- The job: hold a lithium pack down in the keel of a pool robot that gets carried, tipped and dropped on its feet.
- Datum: two hull bosses 84 mm apart fore and aft, tops level at z 0, with pilots for 2.9 mm screws. The pack stands midway between them.
- Pack: 70 mm long, 19 mm wide, 160 g, from z -6 to z 50. Ribs already locate its foot.
- Its lead, 3.5 mm thick, leaves the fore end at z 26, 7.8 mm to one side of the middle.
- A foam block above starts at z 57. The hull leaves 38 mm of width.
- Load: 10 g upward, 16 N. The pack's height varies a little and it must not rattle.
- 30,000 a year.

The strap is an arch over the pack, screwed down at both feet. Being against lithium cells, it is flame-retardant ABS, moulded 2.2 mm thick.

Its inside is 70.8 mm long at the top and stands 52.1 mm above the bosses, 2.1 mm over the pack. A 3 mm foam pad fills that gap, squeezed by 0.9 mm, and takes up the pack's tolerance.

The band is 14 mm wide at the feet and narrows by 3 degrees a side to about 8 mm on top. That is draft for the mould, and it also clears the lead: at z 26 the band reaches 5.6 mm from the middle, and the lead begins at 6.0. A straight 14 mm band would foul it.

At 16 N spread over 71 mm, the top bends with 16 x 71 / 8 = 142 N mm. On 8.3 x 2.2 mm that is about 21 MPa, roughly half of what ABS stands.

The part in CadQuery (millimetres):

```python
"""Battery strap."""

import cadquery as cq

BATTERY_AT = (141, -110, 8)
BATTERY_SIZE = (19, 70, 56)
STRAP_SPAN, STRAP_Z, STRAP_W, STRAP_T, STRAP_DRAFT = 84, 14, 14, 2.2, 3
BATTERY_PAD, PAD_SQUEEZE = (60, 8, 3, 2), 0.9

PAD_TOP = BATTERY_AT[2] + BATTERY_SIZE[2] + BATTERY_PAD[2] - PAD_SQUEEZE

half, end, top = BATTERY_SIZE[1] / 2 + 0.4, STRAP_SPAN / 2 + 5, PAD_TOP - STRAP_Z
foot = half + 0.6 + STRAP_T
right = [
    (half, top),
    (half + 0.6, 0),
    (end, 0),
    (end, STRAP_T),
    (foot, STRAP_T),
    (half + STRAP_T, top + STRAP_T),
]

# the bent band, rounded where it meets the feet and at its inner and outer corners
strap = (
    cq.Workplane("YZ")
    .polyline(right + [(-y, z) for y, z in right[::-1]])
    .close()
    .extrude(14, both=True)
    .edges(cq.selectors.BoxSelector((-1, -foot - 0.1, STRAP_T - 0.1), (1, foot + 0.1, STRAP_T + 0.1)))
    .fillet(0.8)
    .edges(cq.selectors.BoxSelector((-1, -half - 0.1, top - 0.1), (1, half + 0.1, top + 0.1)))
    .fillet(1)
    .edges("|X and >Z")
    .fillet(3.2)
)

# the drafted outline seen from above
outline = cq.Sketch().rect(STRAP_W, 2 * end - 0.4).vertices().fillet(5)
strap = strap.intersect(
    cq.Workplane("XY").placeSketch(outline).extrude(top + 3, taper=STRAP_DRAFT)
)

# the strap's screw holes are straight
strap = strap.cut(
    cq.Workplane("XY", origin=(0, 0, -1))
    .pushPoints([(0, -STRAP_SPAN / 2), (0, STRAP_SPAN / 2)])
    .circle(3.3 / 2)
    .extrude(4)
)

result = strap
```
